One of twelve coils in a three-phase servo motor, four in series to a phase. Datum: the rear face of the 80 mm steel stack, on the shaft axis, with the tooth along x.

- 18 turns, 16 A steady and 48 A in short peaks, in still air.
- Insulated tooth: 16.7 wide, with room for wire from x = 57.6 to 71.4. Its caps stand 3 mm beyond each end of the stack, with edges rounded to 2.35. Behind the stack the outer cheek reaches to the board; a slot in it at y = 9.7, 2.7 wide at its mouth, lets the start out.
- Neighbours: the same tooth and coil, turned by 30° each way. The wires must not touch.
- Connection board: 15 to 16.6 mm behind the stack. Holes of 2.4 mm at (75.3, 9.4) for the start and (58.8, -14.0) for the end, both soldered.
- Laid by a nozzle, turn by turn, while the hinged teeth stand opened out in a straight row, about 42 mm apart. The row is closed into the ring afterwards.
- 72,000 coils a year.

Heat sets the wire and the slot sets how it lies. Copper of 2.0 mm, 2.1 over the enamel, carries 16 A at 5.1 A/mm², moderate for a winding without blown air.

Eighteen turns fit as three layers of six. At a pitch of 2.3 a row takes 13.6 of the 13.8 mm between the cheeks. The third layer reaches 15.1 mm from the tooth's middle, which leaves about 1.3 mm to the next coil at the narrow end of the slot.

The layers run outside to inside, back, and inward again, so the wire ends at the inner hole of the board. The start makes an S-bend of 2.5 mm radius to reach the hole outside the bobbin. All steps from row to row and the climbs between layers lie at the rear, and the front turns stay flat and parallel. Both ends stand 1 mm through the board for soldering.

The part in CadQuery (millimetres):

```python
"""Coil. 18 turns in three layers; z = 0 is the stack's rear face. Rows change, and layers climb, at the rear."""

import math
import cadquery as cq

SHEET = 0.5
SHEETS = 160
STACK = SHEET * SHEETS
TOOTH_W = 13.5
YOKE_AT = 73
LINER = 1.55
LINER_PLAY = 0.05
CAP_H = 3
CHEEK_H = 15
WIRE = 2.1
WIRE_PITCH, LAYERS, ROWS, WIRE_BEND, JOG_R = 2.3, 3, 6, 3.4, 2.5
BOARD_T = 1.6


def polar(radius, angle):
    return radius * math.cos(math.radians(angle)), radius * math.sin(math.radians(angle))


COIL_HALF = TOOTH_W / 2 + LINER_PLAY + LINER  # what the first layer lies on
COIL_OUTER = YOKE_AT - LINER_PLAY - LINER
TURNS = [(layer, row if layer % 2 == 0 else ROWS - 1 - row) for layer in range(LAYERS) for row in range(ROWS)]
LEAD_END = -CHEEK_H - BOARD_T - 1


def wire_at(layer, row):
    """Middle of a conductor in the slot."""
    return COIL_OUTER - WIRE / 2 - 0.02 - row * WIRE_PITCH, COIL_HALF + WIRE / 2 + 0.02 + layer * WIRE_PITCH


COIL_START = (wire_at(0, 0)[0] + 2 * JOG_R, wire_at(0, 0)[1])
CORNER_Z = CAP_H + WIRE / 2 + 0.02 - WIRE_BEND  # where the end turns begin, beyond the stack
ROW_SHARE = 0.25  # of the step to the next row is taken in the first rear corner, the rest in the second
BLEND = 0.8  # of the straight wire on each side eases into such a corner


def line(start, end):
    return cq.Edge.makeLine(cq.Vector(start), cq.Vector(end))


def tangent_arc(start, end, tangent):
    return cq.Edge.makeTangentArc(cq.Vector(start), cq.Vector(tangent), cq.Vector(end))


def rear_corner(x0, x1, centre, radius, angle):
    """A quarter turn about a centre (y, z) from this angle on, that steps from x0 to x1."""
    along = lambda share: cq.Vector(x0 + share * (x1 - x0), *(c + v for c, v in zip(centre, polar(radius, angle + 90 * share))))
    heading, leaving, ease = cq.Vector(0, *polar(1, angle + 90)), cq.Vector(0, *polar(1, angle + 180)), BLEND / (radius * math.pi / 2)
    points = [along(0) - heading * BLEND, *map(along, (ease, 0.35, 0.5, 0.65, 1 - ease)), along(1) + leaving * BLEND]
    return cq.Edge.makeSpline(points, tangents=[heading, leaving])


up, front = (0, 0, 1), STACK + CORNER_Z
x, y = COIL_START
path = [
    line((x, y, LEAD_END), (x, y, -2 * JOG_R)),
    tangent_arc((x, y, -2 * JOG_R), (x - JOG_R, y, -JOG_R), tangent=up),
    tangent_arc((x - JOG_R, y, -JOG_R), (x - 2 * JOG_R, y, 0), tangent=(-1, 0, 0)),
]
start = 0
for (layer, row), after in zip(TURNS, [*TURNS[1:], None]):
    (x, y), r = wire_at(layer, row), WIRE_BEND + layer * WIRE_PITCH
    path += [
        line((x, y, start), (x, y, front)),
        tangent_arc((x, y, front), (x, y - r, front + r), tangent=up),
        line((x, y - r, front + r), (x, r - y, front + r)),
        tangent_arc((x, r - y, front + r), (x, -y, front), tangent=(0, -1, 0)),
    ]
    if after is None:
        path.append(line((x, -y, front), (x, -y, LEAD_END)))
        break
    (x2, y2), r2 = wire_at(*after), WIRE_BEND + after[0] * WIRE_PITCH
    leave, start = -CORNER_Z - after[0] * WIRE_PITCH, -CORNER_Z - layer * WIRE_PITCH
    mid = x + ROW_SHARE * (x2 - x)
    first, second = rear_corner(x, mid, (r - y, leave), r, 180), rear_corner(mid, x2, (y2 - r2, start), r2, 270)
    path += [
        line((x, -y, front), first.startPoint()),
        first,
        line(first.endPoint(), second.startPoint()),
        second,
    ]
    start += BLEND

coil = (
    cq.Workplane("XY", origin=(*COIL_START, LEAD_END))
    .circle(WIRE / 2)
    .sweep(cq.Wire.assembleEdges(path), transition="transformed")
)

result = coil
```
